Two curved door leaves slide round the front of a robot's goods bay. Each leaf runs in a track at its lower edge and another at its upper edge, which makes four tracks a robot and 6,000 a year. One design should serve all four places.

The leaf is painted plastic, 3 mm thick, with its inner face at radius 173 mm from the pivot. It covers 57.5 degrees and travels 55. Its edge runs 3.5 mm from the steel or aluminium plate that carries the track.

The plate has M4 nuts at radius 186, at 17 and 51 degrees to either side of the track's middle. The bay's lining takes up everything inside radius 169.

A guest may push or pull on a shut leaf with 150 N, half of it on this edge. Crumbs and spilt drinks get in. No grease, please: food passes here.

Acetal slides dry on painted plastic and takes no harm from drinks, and 6,000 a year justify a mould. The track is a U-shaped channel bent through 116 degrees, a little more than the 112.5 that the leaf sweeps.

The groove is 4.6 mm wide, so the leaf has 0.8 mm of play on each side. Its floor is 2.5 mm thick, which leaves 1 mm under the edge. The lips are 10 mm tall and overlap the leaf by 6.5. If 75 N lie on 50 mm of lip, 75 × 7.5/(50 × 2.2²/6) gives 14 MPa, which acetal bears.

Four lugs for the M4 screws sit outside the curve, because the lining leaves only a millimetre inside it. They mirror about the middle, so the same part fits left and right, and turned over it fits above.

A small tab in the middle takes the gate, whose stub then can't lift the underside off the plate.

The part in build123d (millimetres):

```python
"""Door track."""

import math
from build123d import *

WALL = 3
M4_HOLE = 4.5
LEAF_R = 173
TRACK_IN, TRACK_OUT, TRACK_H, TRACK_ARC, TRACK_PLAY, TRACK_LUG_R, TRACK_LUGS = 170, 179, 10, 116, 0.8, 186, (-51, -17, 17, 51)
TRACK_TAB_W, TRACK_TAB_Y = 8, 185  # a tab takes the gate, so that the underside seats flat
TRACK_FLOOR = 2.5


def polar(r, degrees):
    """x and y at an angle from +y, where the track has its middle, toward +x."""
    return r * math.sin(math.radians(degrees)), r * math.cos(math.radians(degrees))


def holes(*groups):
    """A sketch of round holes, from (diameter, places)."""
    with BuildSketch() as sketch:
        for d, places in groups:
            with Locations(*places):
                Circle(d / 2)
    return sketch.sketch


inner, outer = LEAF_R - TRACK_PLAY, LEAF_R + WALL + TRACK_PLAY
with BuildPart() as track:
    with BuildSketch(Plane.YZ.rotated((0, 0, -TRACK_ARC / 2))):
        Polygon((TRACK_IN, 0), (TRACK_OUT, 0), (TRACK_OUT - 0.2, TRACK_H), (outer + 0.2, TRACK_H), (outer, TRACK_FLOOR), (inner, TRACK_FLOOR),
                (inner - 0.2, TRACK_H), (TRACK_IN + 0.2, TRACK_H), align=None)
    revolve(axis=Axis.Z, revolution_arc=TRACK_ARC)
    with BuildSketch():
        with Locations(*[Location(polar(TRACK_LUG_R - 1.5, a), -a) for a in TRACK_LUGS]):
            RectangleRounded(12, 14, 1)
        with Locations((0, TRACK_TAB_Y)):
            RectangleRounded(TRACK_TAB_W, TRACK_TAB_Y - outer, 1, align=(Align.CENTER, Align.MAX))
        add(holes((M4_HOLE, [polar(TRACK_LUG_R, a) for a in TRACK_LUGS])), mode=Mode.SUBTRACT)
    extrude(amount=TRACK_FLOOR)

result = track.part
```
